Two short conveyors stand on legs in a wet kitchen, and 240 of these legs are needed a year. From the floor up, a levelling foot with an M8 thread needs the first 45 mm, two cross ties of 30 mm width meet the leg's side at 255 and 560 mm, each held by an M5 screw along its own axis, and the conveyor's side rail rests on top at 610 mm, with an M5 screw coming down through it on the leg's centre line. Each leg carries about 150 N, and front panel, bracing and a switch plate must be attachable at heights that are settled only on site.

Things have to be fixed at heights not yet known, which a slotted profile allows without new holes. So the leg is a 565 mm length of 30 × 30 mm 6063 profile, with a 6 mm slot in each face for M5 nuts. 150 N is far below what the section carries.

Sawing leaves little else to do. The profile's central channel already has the core size for M5, so the top is simply tapped 18 mm deep for the rail's screw. The lower end is opened out and tapped M8, 24 mm deep, for the foot.

Two 5.5 mm holes go right through at the ties' heights. A long M5 screw passes through each into the end of a tie, so that joint cannot slide down a slot.

The model, in CadQuery:

```python
"""Stand leg."""

import cadquery as cq

PITCH = {3: 0.5, 4: 0.7, 5: 0.8, 6: 1.0, 8: 1.25, 10: 1.0, 12: 1.75, 14: 1.5, 16: 1.5, 20: 1.5, 22: 1.5, 32: 1.5}
CORE = {3: 2.5, 4: 3.3, 5: 4.2, 6: 5.0, 8: 6.8}
CLEAR = {3: 3.4, 4: 4.5, 5: 5.5, 6: 6.6, 8: 9.0}
DRUM_Z = 630
RAIL = (20, 40)
STAND = 30
TIE_ZS = (255, 560)
STAND_END = 45


def tap(plane, m, depth):
    """Blind threads, with their core holes three pitches deeper."""
    thread = cq.Workplane(plane).circle(m / 2).extrude(depth)
    core = cq.Workplane(plane).circle(CORE[m] / 2).extrude(depth + 3 * PITCH[m])
    return thread.union(core)


def t_slot(depth):
    """The 6 mm slot of the profiles, in a face along the x axis."""
    half = [(3.1, 0), (3.1, -1.8), (5.5, -1.8), (5.5, 2.6 - depth), (2.9, -depth)]
    return half[::-1] + [(-x, y) for x, y in half]


STAND_TOP = DRUM_Z - RAIL[1] / 2


def make_stand_leg():
    length = STAND_TOP - STAND_END
    end = cq.Plane(origin=(0, 0, STAND_END))

    leg = cq.Workplane(end).rect(STAND, STAND).extrude(length).edges("|Z").fillet(2)
    slot = (
        cq.Workplane(end)
        .polyline([(x, y + STAND / 2) for x, y in t_slot(7)])
        .close()
        .extrude(length)
    )
    for a in range(0, 360, 90):
        leg = leg.cut(slot.rotate((0, 0, 0), (0, 0, 1), a))
    pockets = (
        cq.Workplane(end)
        .rarray(STAND - 10, STAND - 10, 2, 2)
        .rect(6, 6)
        .extrude(length)
        .edges("|Z")
        .fillet(1)
    )
    leg = leg.cut(pockets)
    leg = leg.cut(cq.Workplane(end).circle(CORE[5] / 2).extrude(length))

    leg = leg.cut(cq.Workplane("XY", origin=(0, 0, STAND_TOP)).circle(5 / 2).extrude(-18))
    leg = leg.cut(tap(end, 8, 24))
    ties = (
        cq.Workplane("XZ")
        .pushPoints([(0, z) for z in TIE_ZS])
        .circle(CLEAR[5] / 2)
        .extrude(STAND / 2, both=True)
    )
    return leg.cut(ties)


result = make_stand_leg()
```
